We need 50,000 measuring cups a year for a single-use strainer. The cup stands on a polystyrene base, over a filter mesh. Heights are from the base's flange.

- Flange: 85 mm across, with a spigot 79.4 to 82 mm across and 2.6 mm high. A nub at one side marks the angle, 90° from the scales.
- Mesh: 76.8 mm across, 0.1 mm thick, on a land at -1.2 mm. Its edge must be held down.
- Just outside it: a ridge 0.4 mm high, 0.7 mm wide, at 77.8 mm diameter.
- Top: an elastic sealing ring hooks under a lip 99.2 mm across and 1.5 mm high.
- 500 mL with 8 mm of free wall, within 95 mm of height.
- Marks every 25 mL from 100 mL, on two opposite sides, within 5%.
- Suction inside: 30 kPa, by mistake 90 kPa. Torque at the foot: 2 N m.
- Watery samples, gamma, no glue.

The contents must be seen and the joint must hold without glue, so the cup is clear polystyrene, injection moulded and welded to the base by ultrasound.

An inner lip reaches down over the mesh's edge and onto the ridge, which melts. The ledge about 5 mm above gives the welding horn its seat. A groove clears the spigot by 0.2 mm a side and stays dry. At 2 N m the seam carries 51 N over 171 mm², or 0.3 MPa.

The wall is 1.8 mm thick and leans 2° for draft. It buckles near 0.45 MPa, well above 90 kPa. At 86.8 mm high, the cup leaves 9.5 mm over the 500 mL mark.

Each scale has 18 raised ticks, from 75 mL up, placed by the volume of the stepped inside. Mould slides engrave them, since they would catch on a straight pull. Two key ribs allow either scale to face forward. The gate sits on a flat sunk 0.55 mm into the lip, so its stub clears the ring.

CAD program (CadQuery, mm):

```python
"""Funnel."""

from math import degrees, pi, radians, tan
import cadquery as cq

EASE = 0.05  # the draft of a short wall, in mm
PLAY = 0.2
FLANGE_R, FLANGE_Z, FLANGE_T = 42.5, 28.5, 2.7
MESH_Z = 30
SPIGOT_R, SPIGOT_WALL, SPIGOT_TOP_Z = 41, 1.3, 33.8  # locates the funnel's foot
MESH_T = 0.1
MESH_PINCH = 0.03
WELD_SINK = 0.3  # the funnel is drawn standing on the director; welding sinks it so far, until its foot lands on the flange
FUNNEL_H, FUNNEL_WALL, FUNNEL_TAPER = 86.8, 1.8, tan(radians(2))
FOOT_H, STEP_R, STEP_H, KNEE_R, KNEE_H = 2.5, 44, 4.5, 46.3, 8
PINCH_R, PINCH_H = 37.7, 3.8  # inner lip that covers the mesh's edge and takes the weld; the horn bears on the ledge over it
LIP_OUT, LIP_H, LIP_RAMP, RIM_EDGE = 0.55, 1.5, 0.5, 0.3  # catch of the rim ring, and the edges that lead the ring on
GATE_SINK = 0.55  # depth of the gate's flat in the lip, under the rim ring
KEY_R, KEY_W, KEY_H = 44, 2, 5
TICKS_ML, LONG_TICK_ML = range(75, 501, 25), 50
TICK_LONG, TICK_SHORT, TICK_W, TICK_RISE = 16, 8, 0.6, 0.2
FOOT_Z = FLANGE_Z + FLANGE_T + WELD_SINK
RIM_R = KNEE_R + (FUNNEL_H - KNEE_H) * FUNNEL_TAPER
LIP_R = RIM_R + LIP_OUT
GATE_FLAT = LIP_R - GATE_SINK
FOOT_INSIDE = [(PINCH_R, MESH_Z + MESH_T - MESH_PINCH + WELD_SINK - FOOT_Z), (PINCH_R + 2 * EASE, PINCH_H),
               (STEP_R - FUNNEL_WALL, STEP_H + FUNNEL_WALL / 2), (KNEE_R - FUNNEL_WALL, KNEE_H + FUNNEL_WALL / 3)]
RIM = [(LIP_R - EASE, -LIP_H), (LIP_R, -LIP_RAMP), (LIP_R - RIM_EDGE, 0), (RIM_R - FUNNEL_WALL, 0, RIM_EDGE)]


def half_section(*corners):
    """A section to revolve about Z. A corner is (r, z) or (r, z, fillet radius)."""
    points = [corner[:2] for corner in corners]
    section = cq.Sketch().polygon(points + points[:1])
    for r, z, radius in (corner for corner in corners if len(corner) == 3):
        section = section.reset().vertices(cq.selectors.NearestToPointSelector((r, z, 0))).fillet(radius)
    return cq.Workplane("XZ").placeSketch(section.reset())


def wall_r(z):
    """Outside radius of the funnel's cup."""
    return KNEE_R + (z - KNEE_H) * FUNNEL_TAPER


def level(ml):
    """Height in the funnel of the surface of so many mL."""
    foot = sum(pi * (z1 - z0) * (r0 * r0 + r0 * r1 + r1 * r1) / 3 for (r0, z0), (r1, z1) in zip(FOOT_INSIDE, FOOT_INSIDE[1:]))
    r, z = FOOT_INSIDE[-1]
    return z + ((r ** 3 + 3 * FUNNEL_TAPER * (1000 * ml - foot) / pi) ** (1 / 3) - r) / FUNNEL_TAPER


groove_in, groove_out = SPIGOT_R - SPIGOT_WALL - PLAY, SPIGOT_R + PLAY
groove_top, lip_z = SPIGOT_TOP_Z + WELD_SINK + PLAY - FOOT_Z, FUNNEL_H - LIP_H
pinch, pinch_top, step, knee = FOOT_INSIDE
rim = [(r, FUNNEL_H + z, *radius) for r, z, *radius in RIM]

# Cup and stepped foot, with a groove for the base's spigot; the groove lies outside the weld and stays dry
funnel = half_section(
    pinch, (groove_in - EASE, pinch[1]), (groove_in, groove_top, PLAY), (groove_out - EASE, groove_top, PLAY),
    (groove_out, 0), (FLANGE_R, 0), (FLANGE_R + 2 * EASE, FOOT_H, 0.8), (STEP_R - 0.3, FOOT_H + 0.8, 1),
    (STEP_R, STEP_H, 1.5), (KNEE_R, KNEE_H, 4), (wall_r(lip_z), lip_z), *rim,
    (*knee, 2.5), (*step, 3), (*pinch_top, 1),
).revolve(360, (0, 0, 0), (0, 1, 0))

# A flat on the lip sinks the gate, so that its vestige stays clear of the rim ring
gate = (
    cq.Workplane("YZ", origin=(-GATE_FLAT, 0, 0))
    .center(0, FUNNEL_H)
    .rect(RIM_R, 4 * LIP_H)
    .extrude(-2 * GATE_SINK)
)
funnel = funnel.cut(gate)

# Two opposite key ribs; either stands over the base's nub
key_l = KEY_R - groove_out - PLAY
key_section = (
    cq.Sketch()
    .rarray(2 * KEY_R - key_l, 1, 2, 1)
    .rect(key_l, KEY_W)
    .reset()
    .vertices()
    .fillet(0.8)
    .reset()
)
funnel = funnel.union(cq.Workplane("XY").placeSketch(key_section).extrude(KEY_H, taper=-1))

# Two opposite scales of raised ticks, engraved in the mould's two slides
ticks = cq.Workplane("XY")
for ml in TICKS_ML:
    z = level(ml)
    r = wall_r(z)
    arc = degrees((TICK_SHORT if ml % LONG_TICK_ML else TICK_LONG) / r)
    ridge = half_section((r - TICK_RISE, z - TICK_W * 5 / 6), (r + TICK_RISE, z - TICK_W / 6),
                         (r + TICK_RISE, z + TICK_W / 6), (r - TICK_RISE, z + TICK_W * 5 / 6))
    tick = ridge.revolve(arc, (0, 0, 0), (0, 1, 0))
    for side in (-90, 90):
        ticks.add(tick.rotate((0, 0, 0), (0, 0, 1), side - arc / 2))
funnel = funnel.union(ticks)

result = funnel
```
